The rear shell of a left powered ankle brace holds a calf 113 mm wide, laid in from the front, and takes an air muscle's 1,650 N downward pull on a pin 104 mm behind (x) and 280 above (z) the ankle axis. Measured from that axis, hinge plates seat 45.5 mm either side of the middle on 9.1 mm nuts at x/z 2/62 and −2/41, the muscle's fork at x 75.5 on two more at z 226.5 and 296.5, with a 50 × 2 mm strap beneath it at z 261, and a shin plate's 2 mm wings, 125 mm across, slide in between z 190 and 304, as far as x 14. The plate's outer wing bears a flat for a strap, 14 × 44 mm and 4.5 mm proud, at z 265, which goes in as far as x 3. The shell's outer flank carries a 41 × 31 mm board at x 12, z 98, a 10 mm socket neck at x 80.5, z 299, 29 off the middle, and three cables; six shells a year work indoors, against sweat.

The walls have to vary a lot in one piece, and six a year pay for no mould, so I sinter it in PA12 and ream the holes. Sintered nylon shouldn't be sprung round a leg at every use, so the shell is a trough with straight sides. It is 121 mm wide inside at the cuff, which leaves 4 mm a side for padding.

The pin stands 28.5 mm off the fork's seat, so the pull pries with 1,650 × 28.5 = 47 N·m. The wall is therefore 11 mm behind the cuff, against a basic 4.5 mm. The fork rests on two separate lands, and the strap slides between them.

For the shin plate, each side has a pocket behind a 2.1 mm lip, from a ledge up to a lintel. The lintel slopes at 30°, so an upward push presses the wing out against its lip instead of letting it slip inward. Raised beds carry the hinge plates, an 8 mm lug the socket, and split rings grip the cables.

The model, in build123d:

```python
"""Left shank shell."""

import math
from functools import cache
from build123d import *

LEFT, RIGHT = -1, 1  # the sign of y on a leg's outer side
SIDES = {LEFT: "left", RIGHT: "right"}
SHANK_WALL = 4.5
CALF_X, CUFF_R, CUFF_STIFFENING = 10, 65, 6.5  # the calf fork pries on the back of the cuff
SHANK_ROWS = [  # z, shin x, calf radius, wall added behind
    (20, -44, 41, 0), (60, -46, 41, 0), (100, -48, 42.5, 0), (135, -51, 47, 0), (170, -57, 54, 0.5), (205, -70, 62.5, 4),
    (230, -80, CUFF_R, CUFF_STIFFENING), (260, -84, CUFF_R, CUFF_STIFFENING), (325, -89, CUFF_R, CUFF_STIFFENING)]
SHANK_TOP = [(-100, 292), (-87, 297), (-72, 305), (-55, 314), (-35, 319), (0, 318), (30, 314), (55, 312), (85, 312)]
SHANK_FOOT = [(-56, 100), (-23, 26.5), (17, 26.5), (19, 38), (44, 54), (60, 70)]
LIP_X = -16
LIP_T = 2.1
FRONT_EDGES = {LEFT: [(-24, 15), (-27, 70), (-28, 115), (-32, 155), (-43, 192), (LIP_X, 236), (LIP_X, 340)],  # the outer side's, and the inner side's
               RIGHT: [(-36, 15), (-40, 83), (-44, 140), (-53, 194), (LIP_X, 236), (LIP_X, 340)]}
FRONT_EDGE_R = 25
LEDGE_Z, LINTEL_Z, WING_END, TAKE_UP, STRAP_FLAT = 190, 304, 8, 6, (14, 44)
DOVETAIL = 30
HINGE_Y = 45.5  # where the hinge plates seat, either side of the middle
PLATE_CORNERS = [(12.5, 31, 4.5), (5, 70, 10), (-17, 31, 4.5)]  # x, z, radius
PLATE_SCREWS = [(2, 62), (-2, 41)]
NUT_SEAT_D = 9
NUT_FLANGE_D = 15
BACKING_SEAT = 6.5
EDGE = 0.3  # lead-in chamfers
FORK_W = 16
CALF_FORK = dict(ends=(-60, 23), root=(-27, 9), web=8.5, pin=(0, 28.5), screws=(-53.5, 16.5))
STRAP_BRIDGE = (-47, 9)
SEAT_WALL, ANCHOR_SEAT = 5, 9.5  # the depth of the fork's lands, and the wall under its nuts
CALF_SEAT = (75.5, 280, 0)
LEAD_D = 3
STRAP_T = 2
CALF_TONGUE_Z = 265
CALF_TONGUE_X = -18
RIVET_FROM_END = 8
CARRIER_L = 41
CARRIER_W = 31
BOARD_T = 1.6
CORNER_HOLES = (36.5, 26.5)
PEG_D = 1.6
SHANK_BOARD = (12, 45, 98)
INSERT_D = 5
TETHER_AT, LUG_T, LUG_R, TETHER_D = (80.5, 29, 299), 8, 9, 10  # x, y, z of the lug's top; the socket has an M10 x 0.75 neck
MAIN_D, LINK_D = 5, 4
MAIN_WAY = {LEFT: [(-3, -52, 116), (17, -52, 137), (42, -47, 165), (63, -44, 200), (76, -37, 232)],
            RIGHT: [(27, 51, 118), (36, 46, 140), (48, 45, 170), (64, 43, 202), (76, 37, 232)]}
LINK_WAY = {LEFT: ([(-11, -52, 82), (-19, -50, 66), (-24, -54, 48), (-23, -60, 29)], [(-12, -63, 11), (2, -62, -6), (13, -58, -19), (24, -57, -32)]),
            RIGHT: ([(26, 50, 79), (28, 46, 66), (35, 52, 46), (40, 62, 22)], [(34, 63, -2), (19, 58, -16), (11, 57, -30)])}
LEAD_WAY = {LEFT: ([(120, 0, -3), (143, -4, 5), (162, -9, 30)], [(162, -12, 51), (147, -15, 67), (118, -18, 77), (98, -19, 96), (91, -17, 125), (88, -21, 189), (83, -23, 229)]),
            RIGHT: ([(111, 0, 3)], [(86, 50, 88), (74, 34, 118), (72, 18, 146), (77, 20, 185), (83, 23, 229)])}
MAIN_CLIP = 1
SHANK_LINK_CLIP = 1
LEAD_CLIP = -1
CLIP_WALL, CLIP_W, CLIP_GRIP, CLIP_MOUTH, CLIP_ROOT = 1.4, 6, 0.2, 0.75, 2.5  # the mouth as a share of the cable


def row_at(rows, z):
    """The row at a height, on curves through the given ones that never overshoot."""
    rates = [[(v - u) / (b[0] - a[0]) for u, v in zip(a, b)] for a, b in zip(rows, rows[1:])]
    slopes = [rates[0], *([2 * p * q / (p + q) if p * q > 0 else 0 for p, q in zip(a, b)] for a, b in zip(rates, rates[1:])), rates[-1]]
    k = min(sum(r[0] <= z for r in rows) - 1, len(rows) - 2)
    h = rows[k + 1][0] - rows[k][0]
    t = (z - rows[k][0]) / h
    return [(1 + 2 * t) * (1 - t) ** 2 * a + t * (1 - t) ** 2 * h * p + t * t * (3 - 2 * t) * b + t * t * (t - 1) * h * q
            for a, b, p, q in zip(rows[k], rows[k + 1], slopes[k], slopes[k + 1])]


def eased(rows, count, low=None, high=None):
    """Rows at even steps of height, from the first or low to the last or high."""
    low, high = low or rows[0][0], high or rows[-1][0]
    return [row_at(rows, low + (high - low) * i / (count - 1)) for i in range(count)]


def quarter(start, corner, end):
    """A quarter of an ellipse."""
    return Edge.make_bezier(start, corner, end, weights=[1, math.sqrt(0.5), 1])


def trough(z, crown, radius, end):
    """Half a circle with its crown on the x axis, and straight sides that run to x = end."""
    x = crown - math.copysign(radius, crown - end)
    return Face(Wire([quarter((x, -radius, z), (crown, -radius, z), (crown, 0, z)), quarter((crown, 0, z), (crown, radius, z), (x, radius, z)),
                      *Wire.make_polygon([(x, radius, z), (end, radius, z), (end, -radius, z), (x, -radius, z)], close=False).edges()]))


def belt(circles, grow=0, hand=1):
    """The outline of a band drawn round circles (x, y, radius), given counterclockwise; hand -1 mirrors it."""
    circles = [(Vector(hand * x, y), r + grow) for x, y, r in circles][::hand]
    normals = [(b - a).normalized().rotate(Axis.Z, -math.degrees(math.acos((p - q) / (b - a).length)))
               for (a, p), (b, q) in zip(circles, circles[1:] + circles[:1])]
    edges = []
    for (a, p), (b, q), before, after in zip(circles, circles[1:] + circles[:1], normals[-1:] + normals, normals):
        edges += [Edge.make_tangent_arc(a + before * p, before.rotate(Axis.Z, 90), a + after * p), Edge.make_line(a + after * p, b + after * q)]
    return Face(Wire(edges))


def trim(points, to_z, radius):
    """Seen from the side: all that lies between a line with rounded corners and the height to_z."""
    with BuildSketch(Plane.XZ) as area:
        with BuildLine():
            FilletPolyline(*points, radius=radius)
            Polyline(points[-1], (points[-1][0], to_z), (points[0][0], to_z), points[0])
        make_face()
    return area.sketch


def turned(points):
    """A half section (radius, z) for revolving about z."""
    return Plane.XZ * Face(Wire.make_polygon(points))


def handed(left, side):
    return left if side == LEFT else mirror(left, Plane.XZ)


def rise(way):
    """The unit vector in a leg's side view at that angle from +x."""
    return Vector(math.cos(math.radians(way)), 0, math.sin(math.radians(way)))


def seat(x, z, way):
    """A fork's seat: z out of the shell, y along the pin."""
    return Plane((x, 0, z), x_dir=rise(way + 90), z_dir=rise(way)).location


def facing(x, y, z, side):
    """On the left or right flank of a leg: z outward, y up."""
    return Plane((x, side * y, z), x_dir=(-side, 0, 0), z_dir=(0, side, 0)).location


def cuff_start(x, y, z, side, inward=False):
    """The start of a strip that runs backward round the cuff."""
    return Plane((x, side * y, z), x_dir=(1, 0, 0), z_dir=(0, -side if inward else side, 0)).location


CALF = seat(*CALF_SEAT)
fork_nuts = lambda place, fork, wall: [place * Pos(x, 0, -wall) for x in fork["screws"]]
hinge = lambda hand: facing(0, HINGE_Y, 0, hand)
plate_screws = lambda hand: [hinge(hand) * Pos(-hand * x, z) for x, z in PLATE_SCREWS]
BACKING_NUTS = [place * Pos(0, 0, -BACKING_SEAT) for hand in SIDES for place in plate_screws(hand)]
CALF_NUTS = fork_nuts(CALF, CALF_FORK, ANCHOR_SEAT)
shank_board = lambda side: facing(*SHANK_BOARD, side)
calf_tongue = lambda side: cuff_start(CALF_TONGUE_X, CUFF_R + STRAP_T, CALF_TONGUE_Z, side)
tongue_flat = lambda: calf_tongue(LEFT) * Pos(RIVET_FROM_END, 0, 0)  # the flat under the tongue stands clear in a notch of the lip
tether = lambda side: Pos(TETHER_AT[0], side * TETHER_AT[1], TETHER_AT[2])


def fork_land(place, ends):
    """The flat under a fork."""
    with BuildSketch(place) as land:
        with Locations((sum(ends) / 2, 0)):
            RectangleRounded(ends[1] - ends[0] + 1, FORK_W + 1, 1)
    return land.sketch


@cache
def nut_fixing(wall=SEAT_WALL, seat_d=NUT_SEAT_D, flange_d=NUT_FLANGE_D):
    """A flanged nut's hole, and the spot face that sinks its flange inside the shell"""
    hole, flange = seat_d / 2, flange_d / 2 + 0.4
    with BuildPart() as cut:
        revolve(turned([(0, wall + 1), (hole, wall + 1), (hole, EDGE), (hole + EDGE, 0), (flange, 0), (flange, -8), (0, -8)]), Axis.Z)
    return cut.part


@cache
def board_land():
    """The flat under a carrier board, with two pegs that clock it"""
    with BuildPart() as land:
        with BuildSketch():
            RectangleRounded(CARRIER_L - 1, CARRIER_W - 1, 2)
        extrude(amount=-14)
        with Locations(*[(k * CORNER_HOLES[0] / 2, k * CORNER_HOLES[1] / 2, 0) for k in (-1, 1)]):
            Cylinder(PEG_D / 2, 2 * BOARD_T)
    return land.part


def cable_clip(way, k, d, outward, drop):
    """A split ring on a post, round the cable of diameter d at point k of its way"""
    k %= len(way)
    heading = (Vector(way[min(k + 1, len(way) - 1)]) - Vector(way[k - 1])).normalized()
    with BuildPart() as clip:
        with BuildSketch(Plane(way[k], x_dir=outward - heading * outward.dot(heading), z_dir=heading)):
            Circle(d / 2 + CLIP_WALL)
            Rectangle(drop + CLIP_ROOT, d + CLIP_WALL, align=(Align.MAX, Align.CENTER))
            Circle((d - CLIP_GRIP) / 2, mode=Mode.SUBTRACT)
            Rectangle(d, CLIP_MOUTH * d, align=(Align.MIN, Align.CENTER), mode=Mode.SUBTRACT)
        extrude(amount=CLIP_W / 2, both=True)
    return clip.part


def shank_clip(way, k, d):
    x, y, z = way[k]
    outward = Vector(max(x - CALF_X, 0), y)
    return cable_clip(way, k, d, outward, outward.length - row_at(SHANK_ROWS, z)[2])


@cache
def above_rim():
    """All that lies over the cuff's top edge."""
    with BuildPart() as above:
        with BuildSketch(Plane.XZ):
            with BuildLine():
                Spline(*SHANK_TOP)
                Polyline(SHANK_TOP[-1], (SHANK_TOP[-1][0], 340), (SHANK_TOP[0][0], 340), SHANK_TOP[0])
            make_face()
        extrude(amount=80, both=True)
    return above.part


def above_wings(x, z):
    """All that lies behind x and over the dovetails, which rise outward from the height z at the cuff's inside"""
    slope = math.tan(math.radians(DOVETAIL))
    with BuildPart() as above:
        for hand in SIDES:
            with BuildSketch(Plane.XZ.offset(-hand * (CUFF_R - 2 * SHANK_WALL))):
                with Locations((x, z - SHANK_WALL * slope)):
                    RectangleRounded(2 * CUFF_R, CUFF_R, 3, align=(Align.MIN, Align.MIN))
            extrude(amount=3 * SHANK_WALL, dir=(0, hand, slope))
    return above.part


@cache
def shank_shell():
    """The left one, without its cable clips."""
    rows, front = eased(SHANK_ROWS, 22), SHANK_FOOT[0][0] - 10
    pocket = WING_END + TAKE_UP - front
    with BuildPart() as room:  # for the shin plate's wings
        loft([Pos(front + pocket / 2 - 1, 0, z) * Face.make_rect(pocket + 2, 2 * (r - LIP_T)) for z, _, r, _ in eased(SHANK_ROWS, 12, LEDGE_Z, LINTEL_Z + LIP_T)])
        add(above_wings(front, LINTEL_Z), mode=Mode.SUBTRACT)
    with BuildPart() as shell:
        loft([trough(z, CALF_X + r, r, front) for z, _, r, _ in rows])
        for hand in SIDES:  # raised beds of the hinge plates
            loft([hinge(hand) * Pos(0, 0, z) * belt(PLATE_CORNERS, grow, -hand) for z, grow in ((-16, 12), (0, 1.5))], ruled=True)
        for ends in ((CALF_FORK["ends"][0], STRAP_BRIDGE[0]), (STRAP_BRIDGE[1], CALF_FORK["ends"][1])):
            extrude(fork_land(CALF, ends), amount=-SEAT_WALL)
        add(shank_board(LEFT) * board_land())
        x, y, z = tether(LEFT).position
        extrude(Pos(0, 0, z) * belt([(x, y, LUG_R), (x - 16, y + 7, LUG_R + 6)]), amount=LUG_T, dir=(0, 0, -1))  # lug of the tether socket
        loft([trough(z, CALF_X + r - SHANK_WALL - added, r - SHANK_WALL, front - 10) for z, _, r, added in rows], mode=Mode.SUBTRACT)

        add(room.part, mode=Mode.SUBTRACT)
        with BuildSketch(tongue_flat()):  # the notch for the flat under the calf tongue
            RectangleRounded(STRAP_FLAT[0] + 2 * TAKE_UP, STRAP_FLAT[1] + 4, 5)
        extrude(amount=-2 * SHANK_WALL, mode=Mode.SUBTRACT)
        add(above_rim(), mode=Mode.SUBTRACT)
        extrude(trim(SHANK_FOOT, 0, 3), amount=80, both=True, mode=Mode.SUBTRACT)
        for hand, edge in FRONT_EDGES.items():
            with BuildSketch(Plane.XZ):
                with BuildLine():
                    FilletPolyline(*edge, radius=FRONT_EDGE_R)
                    Polyline(edge[-1], (2 * front, edge[-1][1]), (2 * front, edge[0][1]), edge[0])
                make_face()
            extrude(amount=80, dir=(0, hand, 0), mode=Mode.SUBTRACT)

        add([*(place * nut_fixing(BACKING_SEAT) for place in BACKING_NUTS), *(place * nut_fixing(ANCHOR_SEAT) for place in CALF_NUTS)], mode=Mode.SUBTRACT)
        with Locations(shank_board(LEFT)):
            Cylinder(INSERT_D / 2, 20, mode=Mode.SUBTRACT)
        with Locations(tether(LEFT)):
            Cylinder(TETHER_D / 2 + 0.2, 2 * LUG_T + 2, mode=Mode.SUBTRACT)
    return shell.part


side = LEFT

with BuildPart() as shell:
    add(handed(shank_shell(), side))
    add([shank_clip(MAIN_WAY[side], MAIN_CLIP, MAIN_D), shank_clip(LINK_WAY[side][0], SHANK_LINK_CLIP, LINK_D), shank_clip(LEAD_WAY[side][1], LEAD_CLIP, LEAD_D)])

result = shell.part
```
